Fingers holding a cutter's handle can slide forward on to its blade. Please cover the blade's rear edge.

Origin: worm axis at the front face of the handle's ring; x rearward, z toward the blade's open side. The blade, 65 mm across, turns about (−35, −16) with its top at z 12.5. The ring's face at x 0 is the rear limit. The gear head has a post at (−8.2, 9.8), top at z 13.5, with an M2.5 thread. It also has a ledge at z 5, from y −20 to −5, in a gap 1.7 mm wide between a rib and the ring. A 21 mm round housing lies along the x axis below.

The front guard rests on yours at z 16 and is joined to it at (−18, 8.3) by a 1.6 mm screw from below, directly over the blade. A 20 N push must not bring the guard on to the blade. Oil and lint; 20,000 a year.

The guard fills the height it is given, from z 13.5 to 16, so it is a 2.5 mm plate with only 1 mm of air above the blade. Its inner edge is an arc of 26.5 mm radius, which covers the outer 6 mm of the blade from −12 to 52 degrees.

Held by one screw at (−8.2, 9.8), the far end would be a long cantilever over that 1 mm. So a skirt 1.6 mm thick drops from the rear edge, clears the round housing and stands on the ledge in the gap beside the ring. A push there goes into the head. The 20 N is to be tested.

The joining screw's countersink is 0.5 mm deeper than flush, which keeps its head away from the blade. I mould the guard in acetal, which is tough and not harmed by oil. It parts at the plate's underside and needs no slides.

The model, in CadQuery:

```python
"""Rear guard."""

from math import cos, radians, sin
import cadquery as cq


def polar(r, angle, about=(0, 0)):
    return about[0] + r * cos(radians(angle)), about[1] + r * sin(radians(angle))


LONG_DRAFT = 0.6
BLADE_AT = (-35, -16)
COUNTERSUNK = {1.6: (3, 0.96), 2.5: (4.7, 1.5), 3: (5.6, 1.65), 4: (7.5, 2.2)}  # DIN 965 head diameter and height
GUARD_SEAT_Z = 5
TUBE_R = 10.5
REAR_GUARD_IN_R = 26.5
REAR_GUARD_Z = 13.5
GUARD_Z = 16
SKIRT_T = 1.6
REAR_SCREW_AT = polar(37.2, 44, BLADE_AT)
EYE_AT = polar(29.7, 55, BLADE_AT)
EYE_R = 4.6
EYE_SCREW = 1.6
EYE_SUNK = 0.5


def slab(x0, x1, y0, y1, low, high, angle):
    """A block between two corners, drafted from high down to low."""
    return (
        cq.Workplane("XY", origin=((x0 + x1) / 2, (y0 + y1) / 2, high))
        .rect(x1 - x0, y1 - y0)
        .extrude(low - high, taper=angle)
    )


def flush_sink(d):
    """The mouth of the countersink in which a screw's head lies flush."""
    return d + 2 * COUNTERSUNK[d][1]


tip, back = polar(REAR_GUARD_IN_R, -12, BLADE_AT), -0.05
guard = (
    cq.Workplane("XY", origin=(0, 0, REAR_GUARD_Z))
    .moveTo(*polar(REAR_GUARD_IN_R, 52, BLADE_AT))
    .radiusArc(tip, REAR_GUARD_IN_R)
    .threePointArc((-10.2, -23.9), (-7.8, -24.4))
    .radiusArc((back, -19.5), -11)
    .lineTo(back, 10)
    .lineTo(-7.5, 15.5)
    .lineTo(-16, 13)
    .close()
    .extrude(GUARD_Z - REAR_GUARD_Z)
)
eye = cq.Workplane("XY", origin=(*EYE_AT, REAR_GUARD_Z)).circle(EYE_R).extrude(GUARD_Z - REAR_GUARD_Z)

# a skirt over the head's tube and down to its ledge, which carries the guard's free end
guard = (
    guard.union(eye)
    .union(slab(back - SKIRT_T, back, -19.5, 4, TUBE_R + 0.2, REAR_GUARD_Z, LONG_DRAFT))
    .union(slab(back - SKIRT_T, back, -19.5, -9.5, GUARD_SEAT_Z, REAR_GUARD_Z, LONG_DRAFT))
)

eye_mouth = cq.Plane(origin=(*EYE_AT, REAR_GUARD_Z), xDir=(1, 0, 0), normal=(0, 0, -1))
result = (
    guard.copyWorkplane(cq.Workplane(eye_mouth))
    .cskHole(EYE_SCREW + 0.2, flush_sink(EYE_SCREW) + 2 * EYE_SUNK, 90)
    .copyWorkplane(cq.Workplane("XY", origin=(*REAR_SCREW_AT, GUARD_Z)))
    .hole(2.9)
)
```
